Short side of the frame round a HEPA panel, 1170 x 570 x 69 over all. Two of these and two long sides make a frame.

- Corners: 45° mitres against sides of the same section, joined by right-angled keys with legs 30 long, 2 thick and 65.9 high. The keys must be held upright and hidden.
- Filter pack: 522 wide and 50 high, centred in the height. Its edge stands 24 inside the frame's outer face and is sealed in by resin, poured with this side lying lowest. A face mesh 0.6 thick lies at the lower face.
- Upper face: a foam gasket 12 wide, starting 5 from the outside, pressing at 15 kPa.
- Lower face: rests on a ceiling grid; cover no more than 30 of the width.
- The clean side faces a cleanroom: no flaking, no rust, wiped with alcohol.
- 3,000 a year.

The same section runs round the whole frame, so it is an extrusion: 6063 aluminium, sawn to 570 mm with 45° mitres and anodised.

The outer part is a hollow box, 18 mm wide and 69 high, with walls of 1.4 mm. The gasket lies wholly on its upper face, from 5 to 17 mm. Two small ribs inside stand 2.3 mm from the outer wall and hold the 2 mm keys upright against it, out of sight.

Inward of the box both faces run on to 26 mm. They form a trough 8 mm deep and 66.2 mm high. With this side lying lowest it holds the resin: 6 mm of it brings the surface to 24 mm, where the pack's edge sits. The last 2 mm of the lips cover that joint.

Walls of one thickness let the metal flow evenly through the die. The section weighs about 0.7 kg per metre.

The model, in FreeCAD:

```python
"""Filter end."""

import FreeCAD as App
import Part
from FreeCAD import Vector

FILTER_W = 570
FILTER_H = 69
PROFILE_W, PROFILE_RIM, PROFILE_WALL = 18, 26, 1.4
KEY_T = 2
KEY_PLAY = 0.3
TROUGH_H = FILTER_H - 2 * PROFILE_WALL


def filter_profile(length):
    """Hollow profile with grooves for the keys and a trough for the potting; y runs inward from its outside."""
    wall, rib = PROFILE_WALL, PROFILE_WALL + KEY_T + KEY_PLAY
    start = -length / 2
    profile = Part.makeBox(length, PROFILE_RIM, FILTER_H, Vector(start, 0, 0))
    for y in (wall, PROFILE_W):
        profile = profile.cut(
            Part.makeBox(length, PROFILE_W - 2 * wall, TROUGH_H, Vector(start, y, wall))
        )
    ribs = [
        Part.makeBox(length, wall, KEY_T, Vector(start, rib, z))
        for z in (wall, FILTER_H - wall - KEY_T)
    ]
    return profile.multiFuse(ribs).removeSplitter()


length = FILTER_W

half, rim = length / 2, PROFILE_RIM
outline = Part.makePolygon([
    Vector(-half, 0, 0),
    Vector(half, 0, 0),
    Vector(half - rim, rim, 0),
    Vector(rim - half, rim, 0),
    Vector(-half, 0, 0),
])
mitred = Part.Face(outline).extrude(Vector(0, 0, FILTER_H))
side = filter_profile(length).common(mitred).removeSplitter()

result = side
Part.show(result)
```
